A tool magazine slides in and out on a single rail, pushed by an air cylinder that rides on the slide. This part ties the cylinder's front end to the slide.

- The slide is a welded steel angle: a level shelf, and an upright plate that rises 230 mm above it.
- The cylinder's axis is parallel to the plate and to the shelf, 330 mm above the shelf and 33.5 mm ahead of the plate's front face.
- Cylinder, ISO 15552, bore 40: front cap 54 mm square, collar 35 mm in diameter, four M6 threads on a 38 mm square.
- Force along the axis at 6 bar: 754 N one way and 633 N the other, at every tool change.
- 40 needed a year.

The cylinder sits 100 mm above the top of the slide's plate, so its force bends whatever holds it. With 754 N the moment at the plate's edge is 754 x 100 = 75,000 N mm.

A flat lug of 10 mm S235, laser-cut, is enough. At that height it is 77 mm wide, which gives 77 x 10² / 6 = 1,280 mm³ and 59 MPa, a quarter of the steel's yield. Above the plate's edge it bends by about 0.2 mm. A 5 mm plate would see four times the stress and reach yield.

The lug stands across the cylinder's axis and is welded along the upright plate and the shelf. It widens from 68.5 mm at the top to 106.5 mm at the foot, and ends 35 mm above the axis. A 36 mm hole clears the collar, and four 6.6 mm holes take the cap's screws. They are drilled after welding, which puts the cylinder at its right height and distance from the plate. Its direction is set by the lug's face, so the lug is first straightened square to the rail, within 0.1 mm across the cap's 54 mm. Over the 400 mm stroke that makes 0.7 mm, and the rod's coupling floats 2 mm sideways.

The part in CadQuery (millimetres):

```python
"""Pusher lug. The cylinder's cap lies on x = 0 and the shelf's top on z = 0; the front face of the slide's plate is at y = 151.5."""

import cadquery as cq

CLEAR = {3: 3.4, 4: 4.5, 5: 5.5, 6: 6.6, 8: 9, 10: 11, 12: 13.5, 16: 17.5, 20: 22}
GRIND = 0.5  # taken off each short ground face
SEAT_STOCK = 3
THIN, PLATE, THICK = 15, 20, 25
LOW_PAD = PLATE - GRIND
GROUND = THICK - 2 * GRIND
SHIM_T = 3  # fitting shims, ground or chosen to suit at assembly
RAIL_35_TOP = 55
RAIL_30_TOP = 45  # the magazine's rail and its block
CARRIAGE_BACK = -RAIL_35_TOP
CARRIAGE_FRONT = CARRIAGE_BACK - GROUND
SADDLE_FRONT = CARRIAGE_FRONT - GROUND
SPACER_H = 54
RAM_TUBE = (200, 300, 6)
RAM_FRONT = RAM_TUBE[1] / 2
RAM_PLATE_T = THICK - SEAT_STOCK
RAM_BACK = RAM_FRONT + RAM_PLATE_T
AXIS_Y = SADDLE_FRONT - SPACER_H - RAIL_30_TOP - RAM_BACK
BOOM_TUBE = (120, 200, 6)
BOOM_BACK = -PLATE - SHIM_T - AXIS_Y
BOOM_FRONT = BOOM_BACK - BOOM_TUBE[0]
SLIDE_BACK = BOOM_FRONT - LOW_PAD - RAIL_30_TOP
SLIDE_FRONT = SLIDE_BACK - THIN
SHELF_Z = 1560
PUSHER_HOLES, PUSHER_SCREW, PUSHER_COLLAR = 2 * 19, 6, 35  # ISO 15552
PUSHER_AT, LUG_T = (118, 1890), 10

y, z = PUSHER_AT[0], PUSHER_AT[1] - SHELF_Z
lug = (
    cq.Workplane("YZ")
    .polyline([(SLIDE_FRONT, 0), (SLIDE_FRONT, z + 35), (y - 35, z + 35), (y - 35, z - 35), (45, 0)])
    .close()
    .extrude(LUG_T)
)
lug = lug.cut(
    cq.Workplane("YZ")
    .pushPoints([(y, z)])
    .circle((PUSHER_COLLAR + 1) / 2)
    .extrude(LUG_T)
)
lug = lug.cut(
    cq.Workplane("YZ", origin=(0, y, z))
    .rarray(PUSHER_HOLES, PUSHER_HOLES, 2, 2)
    .circle(CLEAR[PUSHER_SCREW] / 2)
    .extrude(LUG_T)
)

result = lug
```
